On the right beam of a robot floor track, this seat carries the middle 1.5 m of a flat rail and, beside it, the middle length of the drive rack; like seats follow at either end, their centres 1,500 mm from its own. Taking the rail's inner edge as datum, M20 rail bolts stand 39.5 mm outboard and M12 rack bolts 14 mm inboard, both every 125 mm and symmetrical about the centre, where a 10 mm dowel in the rack row fixes the rack; the rack's underside lies 5 mm above the rail's. The beam below is a welded tube, flat from 34 mm inboard to 36 mm outboard, with its side at 61 mm. Under the seat's M20, M12 and dowel holes it already has clearance holes of 22, 13.5 and 11 mm, in which drills, taps and bolts run out. A wheel 101 mm outboard presses with 87 kN or lifts with 65 kN, and side rollers push the rail inward with 55 kN; 150 a year.

Two bars must lie true on a welded beam, so the seat is welded on as plain S355 flat bar and only then milled, tapped and reamed. Welding distortion is cut away with the chips.

It is 90 mm wide, from 61 mm outboard, level with the beam's side, to 29 mm inboard. The 5 mm step between the two faces is also the shoulder that locates the rail. If the 55 kN thrust spreads over only 125 mm of the 3.5 mm left above the rail's chamfer, it presses with 125 MPa, well within S355.

Under the rail 21.5 mm remains, a little over one diameter of thread for the M20 bolts. A lifted wheel levers 65 × 101 / 39.5 = 166 kN onto that row, shared by neighbouring bolts. The rack side is 26.5 mm thick.

The seat is 1,480 mm long, which leaves 20 mm to the next one. The reamed hole at its centre is the origin for the rack's pitch.

The model, in build123d:

```python
"""Dowelled rail seat.

x runs outboard from the middle of the seat's width, which lies 16 mm outboard of the rail's inner edge,
y along the rail from the seat's centre, z up from the beam.
SEAT_X, RAIL_IN, BOLT_X and RACK_BOLT_X are measured from the middle of the track.
"""

from collections import namedtuple
from build123d import *

DOWN = (0, 0, -1)
RAIL_L, BED_L = 4500, 4480
SEAT_W = 90
SEAT_T = 21.5
SEAT_X = 299
SEAT_PITCH = 1500  # each rail lies on three lengths of seat, within the mill's travel
SHOULDER = 5  # the rails lie against it, and the racks on it
MID_Y = RAIL_L / 2
SEAT_L = BED_L - 2 * SEAT_PITCH
RAIL_IN = 283
BOLT_X, BOLT_PITCH, BOLT_COUNT = 322.5, 125, 36
RACK_BOLT_X = 269
RACK_DOWEL_D = 10
LAND_T = SEAT_T + SHOULDER
BOLTS_Y = [(k - (BOLT_COUNT - 1) / 2) * BOLT_PITCH for k in range(BOLT_COUNT)]  # from the middle of the bed
SEAT_BOLTS_Y = [y for y in BOLTS_Y if abs(y) < SEAT_L / 2]
PITCH = {4: 0.7, 5: 0.8, 6: 1, 8: 1.25, 10: 1.5, 12: 1.75, 16: 2, 20: 2.5}
CLEAR = {4: 4.5, 5: 5.5, 6: 6.6, 8: 9, 10: 11, 12: 13.5, 16: 17.5, 20: 22}
SINK = 2.24  # ISO 10642 head, in diameters
Holes = namedtuple("Holes", "kind d depth along spots blind", defaults=[False])
RIGHT_SEAT_HOLES = [
    Holes("tap", 20, SEAT_T, DOWN, [(BOLT_X - SEAT_X, y, SEAT_T) for y in SEAT_BOLTS_Y]),
    Holes("tap", 12, LAND_T, DOWN, [(RACK_BOLT_X - SEAT_X, y, LAND_T) for y in SEAT_BOLTS_Y]),
]
SEAT_DOWEL_HOLES = [Holes("ream", RACK_DOWEL_D, LAND_T, DOWN, [(RACK_BOLT_X - SEAT_X, 0, LAND_T)])]
ON_BASE = (Align.CENTER, Align.CENTER, Align.MIN)


def block(xs, ys, zs, mode=Mode.ADD):
    """A box between two values on each axis."""
    with Locations((sum(xs) / 2, sum(ys) / 2, sum(zs) / 2)):
        Box(*(abs(b - a) for a, b in (xs, ys, zs)), mode=mode)


def drill(table):
    """Cuts a table of holes."""
    for row in table:
        with Locations(*[Plane(spot, z_dir=row.along) for spot in row.spots]):
            Cylinder((CLEAR[row.d] if row.kind == "sink" else row.d) / 2, row.depth, align=ON_BASE, mode=Mode.SUBTRACT)
            if row.kind == "sink":
                Cone(SINK * row.d / 2, 0, SINK * row.d / 2, align=ON_BASE, mode=Mode.SUBTRACT)
            if row.kind == "tap" and row.blind:
                Cylinder((row.d - PITCH[row.d]) / 2, row.depth + 3 * PITCH[row.d], align=ON_BASE, mode=Mode.SUBTRACT)


side = 1
holes = RIGHT_SEAT_HOLES + SEAT_DOWEL_HOLES

with BuildPart() as piece:
    Box(SEAT_W, SEAT_L, LAND_T, align=ON_BASE)
    block((side * (RAIL_IN - SEAT_X), side * SEAT_W), (-MID_Y, MID_Y), (SEAT_T, LAND_T), Mode.SUBTRACT)
    drill(holes)

result = piece.part
```
